Between the bristles of a robot vacuum cleaner's sweeping roller, two flexible fins flick loosened dirt toward the middle of the suction channel, at 1,100 rpm and without rubbing on hard floors. The roller's core is 19 mm thick and 146.6 mm long, and has for each fin a slot 1.56 mm wide whose floor lies 7.2 mm from the axis; seen from above, the slot is a shallow V that runs from 4.5 mm on one side of the axis at both ends to 4.5 mm on the other side in the middle, and flanged plugs close the core's ends. The floor is 18.5 mm from the axis, a caught cord can load a fin's tip with 7 N, dust and kitchen grease get everywhere, and 200,000 fins a year are wanted.

Grease on the floor rules out natural rubber, so the fin is NBR, press-moulded to shape. A strip cut from flat sheet would have to be bent at the V's middle and would pull out of its slot there.

The blade is 1.6 mm thick, 0.04 mm more than the slot, so it stays put while the adhesive sets. Its foot is hollowed to the slot floor's 7.2 mm radius. Its tip follows a radius of 18.1 mm, which leaves 0.4 mm to a hard floor and still reaches into carpet pile.

About 9 mm stands free of the core. At that length and thickness the rubber folds away under a caught cord instead of tearing.

Each end stops 0.5 mm short of the core's, clear of the plugs' flanges.

The part in CadQuery (millimetres):

```python
"""Roller fin. It stands toward +z; the roller's axis is the y axis, and the core's middle lies at y = -4.7."""

import cadquery as cq

ROLLER_R = 18.4
CORE_Y = (-78, 68.6)
SLOT_R = 7.2
SLOT_W = 1.6
CHEVRON = 4.5

CORE_MIDDLE = sum(CORE_Y) / 2

width = SLOT_W
top = ROLLER_R - 0.3
short = 0.5

line = [(-CHEVRON, CORE_Y[0]), (CHEVRON, CORE_MIDDLE), (-CHEVRON, CORE_Y[1])]
outline = [*[(x - width / 2, y) for x, y in line], *[(x + width / 2, y) for x, y in reversed(line)]]

ring = (
    cq.Workplane("XZ", origin=(0, CORE_Y[1] - short, 0))
    .circle(top)
    .circle(SLOT_R)
    .extrude(CORE_Y[1] - CORE_Y[0] - 2 * short)
)
blade = cq.Workplane("XY").polyline(outline).close().extrude(ROLLER_R + 1).intersect(ring)

result = blade
```
